Oil in a crawler's front wheel is kept in by a floating face seal: one half turns with the wheel, the other stands still on the shaft. The still half needs a housing. There are four on a machine, 400 a year.

Zero is the face of the block that holds the shaft; distances run toward the wheel.
- The shaft is 39.96 mm across and doesn't turn. No oil may creep along it.
- The wheel's hub, 80 mm across, turns with its end at 20 mm.
- A thrust ring, 46 mm outside, ends at 8 mm and pushes toward the block with up to 7 kN.
- The seal is of size 48 × 64 × 20, and its two halves meet at 19.5 mm. It asks for a housing 11 mm deep, with a 10 degree ramp and a retaining lip.
- Room around: 100 mm across.
- Mud and stones, -20 to 50 °C.

The seal's rubber ring only works if its ramp runs true to the shaft. So ramp and bore are turned in one chucking, from thick C45 tube, and only the back is faced afterwards.

The holder is 19 mm long. It rests against the block and stops 1 mm short of the turning hub. Its pocket is 11 mm deep: a lead-in, a lip of 64 mm bore, 0.5 mm high, to keep the rubber in, then the ramp.

That leaves a floor 8 mm thick. The thrust ring presses on it with the block right behind, so the floor is squeezed and not bent.

The bore is 39.90 mm. On this shaft that is 0.06 mm of interference, which seals the oil without a rubber ring. The outside is 76 mm, which keeps some 5 mm of wall at the mouth, where stones can hit it.

CAD program (CadQuery, mm):

```python
"""Seal holder. Pressed oil-tight onto the idler's shaft, it holds the fixed half of a face seal; z = 0 faces the hub."""

import math
import cadquery as cq

PRESS = 0.06
STUB_D = 30
FACE_SEAL_D = 54
POCKET_L, POCKET_RAMP, POCKET_LIP, POCKET_LIP_L = 11, 10, 0.5, 1.2  # the housing of a floating face seal: depth, angle of the ramp, height and length of the lip
STUB_PLAY = 0.04
COLLAR_U = 77
IDLER_GROW = 5  # its shaft, bushes and seals are those of a roller, so much larger in radius
HOLDER_D = 76
BLOCK_U = 96


def seal_pocket(mouth, way, grow=0):
    """Corners (radius, z) of a face seal's housing, from its mouth: a lead-in, the lip that keeps the toric in, and the ramp that it rolls on."""
    lip, start = FACE_SEAL_D / 2 + grow, 2 * POCKET_LIP_L
    floor = lip + POCKET_LIP - (POCKET_L - start) * math.tan(math.radians(POCKET_RAMP))
    return [(r, mouth + way * deep) for r, deep in ((lip + 0.7, 0), (lip, 0.7), (lip, POCKET_LIP_L), (lip + POCKET_LIP, start), (floor, POCKET_L))]


HOLDER_BORE = STUB_D + 2 * IDLER_GROW - STUB_PLAY - PRESS

length = BLOCK_U - COLLAR_U
holder = (
    cq.Workplane("XZ")
    .polyline([
        (HOLDER_BORE / 2, length),
        (HOLDER_D / 2 - 1, length),
        (HOLDER_D / 2, length - 1),
        (HOLDER_D / 2, 1),
        (HOLDER_D / 2 - 1, 0),
        *seal_pocket(0, 1, IDLER_GROW),
        (HOLDER_BORE / 2 + 1, POCKET_L),
        (HOLDER_BORE / 2, POCKET_L + 1),
    ])
    .close()
    .revolve(360, (0, 0, 0), (0, 1, 0))
)

result = holder
```
